This is the outer end of a drone's slide-in battery pack: it covers the monitor board and holds the pack in its bay. x points out of the bay, with the bay's mouth at x = 186; y runs across and z up from the pack's middle.

- Pack case: a flange 108 x 48 mm ends at x = 188, with a locating lip 103.9 x 43.9 mm and 2 mm high. The head is glued to it. At y = -54 the flange has a notch 16 mm wide.
- Bay: its side wall's inner face is at y = -54.4, with a window 16 mm wide whose outer edge, at x = 178.5, is the catch.
- Board: 1.6 mm thick, from x = 194, with screw holes at y = -38 and 35, z = ±16.5.
- Clear insert behind the front: lamps 2 x 10 mm at y = -24, -15, -6 and 3; a 13 mm button at y = 20.
- The 0.6 kg pack is pushed home by the palm and released by one thumb.
- Drizzle from above; the board needs air. 72 a year.

One thumb must free the pack, and I don't want a separate latch and spring. Printed in PA12, the head can carry its latch as part of its wall.

The latch is a tongue 14 mm wide and 1.8 mm thick. It is rooted at x = 201 and runs 28.5 mm back into the bay, where a 2.2 mm barb meets the catch. To clear the catch it bends by 1.8 mm, 23 mm from its root. When the pack goes in, the bay pushes on the barb itself, and that strains the tongue by 1.5 x 1.8 x 1.8 / 23² = 0.9 %. The thumb can press only outside the bay, where three small ribs give it a grip about 10 mm from the root. To move the barb as far, it strains the tongue by 3 x 1.8 x 1.8 / (10 x (3 x 23 - 10)) = 1.6 %, which PA12 still bears repeatedly. With a modulus of 1700 MPa that takes about 21 N, which one thumb can give.

The shell is 1.8 mm thick and fits over the case's lip with 0.25 mm of play. Four 5 mm pillars carry the board and take its tapping screws. The front has openings for lamps and button, with a shallow recess round the button for the fingertip. Eight slots for air and drainage are cut in the underside only, so drizzle can't fall in.

The part in CadQuery (millimetres):

```python
"""Pack head."""

import cadquery as cq

PILOT_22 = 1.75
PRINT_PLAY = 0.25
BOARD_T = 1.6
BAY_MOUTH = 186
HEAD_W, HEAD_H, HEAD_FACE, HEAD_WALL, HEAD_CORNER, FLANGE_T = 108, 48, 204, 1.8, 4, 2
LATCH_W = 14
LATCH_TIP = 172.5
LATCH_ROOT = 201
LATCH_CATCH = 178
LATCH_BARB = 2.2
MONITOR_X = 194
MONITOR_HOLES = [(x, y) for x in (-38, 35) for y in (16.5, -16.5)]
BUTTON_Y, BUTTON_D, GAUGE_YS = 20, 13, (-24, -15, -6, 3)
HEAD_PANEL, HEAD_SEAM = (80, 34), 0.4


def across(x):
    """A workplane across the pack at x, drawn in (y, z)."""
    return cq.Workplane("YZ", origin=(x, 0, 0))


def rounded(x0, x1, width, height, r):
    """A centred block between two x limits, with the edges along X rounded."""
    return across(x0).rect(width, height).extrude(x1 - x0).edges("|X").fillet(r)


back, inside, side = BAY_MOUTH + FLANGE_T, HEAD_FACE - HEAD_WALL, -HEAD_W / 2

head = rounded(back, HEAD_FACE, HEAD_W, HEAD_H, HEAD_CORNER).faces(">X").edges().chamfer(1.5)
head = head.cut(rounded(back, inside, HEAD_W - 2 * HEAD_WALL, HEAD_H - 2 * HEAD_WALL, HEAD_CORNER - HEAD_WALL))

latch_slot = cq.Workplane("XY", origin=(back, side, 0)).box(
    LATCH_ROOT - back, HEAD_WALL, LATCH_W + 2, centered=(False, False, True)
)
latch = (
    cq.Workplane("XY")
    .polyline([
        (LATCH_ROOT, side), (LATCH_ROOT, side + HEAD_WALL), (LATCH_TIP, side + HEAD_WALL), (LATCH_TIP, side),
        (LATCH_CATCH - 0.8, side - LATCH_BARB), (LATCH_CATCH, side - LATCH_BARB), (LATCH_CATCH, side),
    ])
    .close()
    .extrude(LATCH_W / 2, both=True)
)
# thumb grip
grip = (
    cq.Workplane("XY")
    .pushPoints([(x, side - 1) for x in (back, back + 2.5, back + 5)])
    .box(1.2, 1, LATCH_W, centered=(False, False, True))
)
head = head.cut(latch_slot).union(latch).union(grip)

posts = across(MONITOR_X + BOARD_T).pushPoints(MONITOR_HOLES).circle(5 / 2).extrude(inside - MONITOR_X - BOARD_T)
pilots = across(MONITOR_X).pushPoints(MONITOR_HOLES).circle(PILOT_22 / 2).extrude(inside - MONITOR_X)
head = head.union(posts).cut(pilots)

button = across(inside).center(BUTTON_Y, 0).circle((BUTTON_D + 0.6) / 2).extrude(HEAD_WALL)
button_recess = across(HEAD_FACE).center(BUTTON_Y, 0).circle((BUTTON_D + 4) / 2).extrude(-0.5)
gauge = (
    across(inside)
    .pushPoints([(y, 0) for y in GAUGE_YS])
    .rect(2 + 2 * PRINT_PLAY, 10 + 2 * PRINT_PLAY)
    .extrude(HEAD_WALL)
)
head = head.cut(button).cut(button_recess).cut(gauge)

# vents and drains, on the underside only
vents = (
    cq.Workplane("XY", origin=(MONITOR_X - 2, 0, -HEAD_H))
    .pushPoints([(0, y) for y in range(-4, 25, 4)])
    .box(LATCH_ROOT - 1 - (MONITOR_X - 2), 1.6, HEAD_H, centered=(False, True, False))
)
head = head.cut(vents)

# the seam round the lamps and the button
panel_inner = [size - 4 * HEAD_SEAM for size in HEAD_PANEL]
seam = rounded(HEAD_FACE - HEAD_SEAM, HEAD_FACE, *HEAD_PANEL, 3).cut(
    rounded(HEAD_FACE - HEAD_SEAM, HEAD_FACE, *panel_inner, 3 - 2 * HEAD_SEAM)
)
head = head.cut(seam)

result = head
```
